This part carries the output shaft of a right-angle gearbox and bolts the gearbox to a machine. Heights run from its joint with the toothed ring behind it, positive toward the output.

- Ring: 115 mm outside, with a recess 90 mm wide and 3 deep, eight M6 threads on a 100 mm circle from 22.5 degrees, and a free 5.3 mm hole for a 5 mm dowel at 0 degrees.
- Two angular-contact bearings, 62 mm outside, at -2 to 12 and 14 to 28. A nut draws their inner rings together over a 41 mm spacer.
- Shaft seal, 68 mm outside, at 28.5 to 35.5.
- A cage 82 mm across turns behind, up to -2.5.
- Machine: flat face at 31.5, pilot 80 h7 by 4, four M10 threads on a 100 mm circle at 45 degrees.
- Loads: 440 N m in an emergency stop, 2,000 N across the shaft at 61.5, 1,400 N along it.
- Grease must stay inside; sealant closes the joint with the ring. 1,500 a year.

Nearly everything here is round and coaxial, so the part is turned from C45 on both sides, drilled, and ground on spigot, pilot and both bearing bores. Steel grows with the bearing rings when warm.

The nut pulls the two bearings toward each other, so their outer rings need a stop between them. A rib 2 mm thick, open to 56 mm, does that and clears the 41 mm spacer. The seal sits on the step from 62 to 68 mm.

A spigot of 89.985 mm, 2.5 long, centres the ring. Its inside is recessed to 84 mm, which leaves 0.5 mm in front of the turning cage.

Eight M6 screws of class 12.9, tightened to 15 N m, sit in counterbores 6.5 mm deep, so their 6 mm heads stay below the mounting face. At 12.5 kN each and a friction of 0.1 they hold 8 x 12,500 x 0.1 x 0.05 = 500 N m against 440. The M10 threads are 16 mm deep and blind.

The model, in build123d:

```python
"""Front housing. z = 0 is the joint with the ring; X_ sizes run from the crossing of the gearbox's two axes, 107 mm behind it."""

import math
from build123d import *

CLOSE = 0.015  # off the ground spigot that enters the ring, and on an H6 bore round a bearing's outer ring
EDGE, LEAD_IN, MOUTH = 0.5, 0.8, 0.3
DRILL_POINT = 140
PITCH = {3: 0.5, 5: 0.8, 6: 1, 8: 1.25, 10: 1.5}
CLEARANCE = {3: 3.4, 5: 5.5, 6: 6.6, 8: 9}
COUNTERBORE = {3: 6.5, 6: 11, 8: 14}
M6_SINK = 6.5
BEARING_D = 62
BEARING_W = 14
BEARING_SEAT_D = BEARING_D + CLOSE
OUTPUT_SEAL = (50, 68, 7)
DOWEL_L = 20
DOWEL_TIGHT = 4.98
DOWEL_PILOT = 4.8
DOWEL_DEPTH = DOWEL_L / 2 + 0.5
BODY_D = 115
X_FRONT = 107
X_MOUNT = 138.5
OUTER_SHOULDER_D = 56
RING_SPIGOT_D = 90
RING_SPIGOT_L = 2.5
SCREW_CIRCLE = 100
X_CAGE = 71
CAGE_L = 33.5
PILOT_D, PILOT_L = 80, 4
X_OUTPUT_BEARING = X_CAGE + CAGE_L + 0.5
X_RIB, OUTPUT_SPAN = X_OUTPUT_BEARING + BEARING_W, 2  # a rib of the front housing stands between the outer rings
X_OUTPUT_SEAL = X_MOUNT + PILOT_L - OUTPUT_SEAL[2]
FRONT_L = X_MOUNT - X_FRONT
FRONT_SCREWS, MOUNT_THREAD, FRONT_DOWEL_ANGLE, FRONT_RECESS_D = 8, 16, 0, 84


def polar(radius, angle):
    return radius * math.cos(math.radians(angle)), radius * math.sin(math.radians(angle))


def ring_of(circle, count, first=0):
    return [polar(circle / 2, first + 360 / count * k) for k in range(count)]


def point_of(d):
    """The length of a drill's point."""
    return d / 2 / math.tan(math.radians(DRILL_POINT / 2))


def core_of(size):
    return round(size - PITCH[size] + 0.01, 1)


def drilled_for(size, depth):
    return depth + 3 * PITCH[size]


FRONT_SCREW_POINTS = ring_of(SCREW_CIRCLE, FRONT_SCREWS, 180 / FRONT_SCREWS)
MOUNT_POINTS = ring_of(SCREW_CIRCLE, 4, 45)
FRONT_DOWEL = polar(SCREW_CIRCLE / 2, FRONT_DOWEL_ANGLE)


def chamfered(rows, side):
    """An outline as (radius, z) with its chamfers cut. side is 1 for an outside and -1 for a bore."""
    corners = [Vector(row[0] / 2, row[1]) for row in rows]
    corners = [corners[0] - Vector(side, 0), *corners, corners[-1] - Vector(side, 0)]
    points = []
    for row, before, corner, after in zip(rows, corners, corners[1:], corners[2:]):
        cut = [corner + (other - corner).normalized() * row[2] for other in (before, after)] if len(row) > 2 else [corner]
        points += [(p.X, p.Y) for p in cut]
    return points


def half_section(outside, bore=None):
    """The sketch that is revolved about z."""
    inside = chamfered(bore, -1) if bore else [(0, outside[0][1]), (0, outside[-1][1])]
    with BuildSketch(Plane.XZ) as section:
        Polygon(*chamfered(outside, 1), *inside[::-1], align=None)
    return section.sketch


def hole_tool(d, depth, core=None, core_depth=None, mouth=MOUTH):
    """A hole from z = 0 downward with a chamfered mouth; if it is blind, the core drill runs on below it."""
    rows = [(core, -core_depth), (core, -depth)] if core else []
    rows += [(d, -depth), (d, -mouth), (d + 2 * mouth, 0)]
    tip = -core_depth - point_of(core) if core else -depth
    with BuildPart() as tool:
        revolve(half_section(rows, [(0, tip), (0, 0)]), Axis.Z)
    return tool.part


def tapped(size, depth):
    return hole_tool(size, depth, core_of(size), drilled_for(size, depth))


def reamed(d, depth):
    return hole_tool(d, depth, DOWEL_PILOT, depth + 1.5)


def on_top(z, points):
    return Locations(*[Pos(x, y, z) for x, y in points])


def from_below(z, points):
    return Locations(*[Pos(x, y, z) * Rot(180, 0, 0) for x, y in points])


RIB_FROM, RIB_TO, SEAL_SHOULDER = X_RIB - X_FRONT, X_RIB + OUTPUT_SPAN - X_FRONT, X_OUTPUT_SEAL - X_FRONT
FRONT_OUTSIDE = [(RING_SPIGOT_D - CLOSE, -RING_SPIGOT_L, EDGE), (RING_SPIGOT_D - CLOSE, 0), (BODY_D, 0, 0.2), (BODY_D, FRONT_L, EDGE), (PILOT_D, FRONT_L), (PILOT_D, FRONT_L + PILOT_L, EDGE)]
FRONT_BORE = [(FRONT_RECESS_D, -RING_SPIGOT_L), (FRONT_RECESS_D, X_OUTPUT_BEARING - X_FRONT), (BEARING_SEAT_D, X_OUTPUT_BEARING - X_FRONT, LEAD_IN),
              (BEARING_SEAT_D, RIB_FROM), (OUTER_SHOULDER_D, RIB_FROM), (OUTER_SHOULDER_D, RIB_TO), (BEARING_SEAT_D, RIB_TO), (BEARING_SEAT_D, SEAL_SHOULDER, LEAD_IN),
              (OUTPUT_SEAL[1], SEAL_SHOULDER), (OUTPUT_SEAL[1], FRONT_L + PILOT_L, LEAD_IN)]

with BuildPart() as front:
    revolve(half_section(FRONT_OUTSIDE, FRONT_BORE), Axis.Z)
    with on_top(FRONT_L, FRONT_SCREW_POINTS):
        CounterBoreHole(CLEARANCE[6] / 2, COUNTERBORE[6] / 2, M6_SINK, FRONT_L)
    with on_top(FRONT_L, MOUNT_POINTS):
        add(tapped(10, MOUNT_THREAD), mode=Mode.SUBTRACT)
    with from_below(0, [FRONT_DOWEL]):
        add(reamed(DOWEL_TIGHT, DOWEL_DEPTH), mode=Mode.SUBTRACT)

result = front.part
```
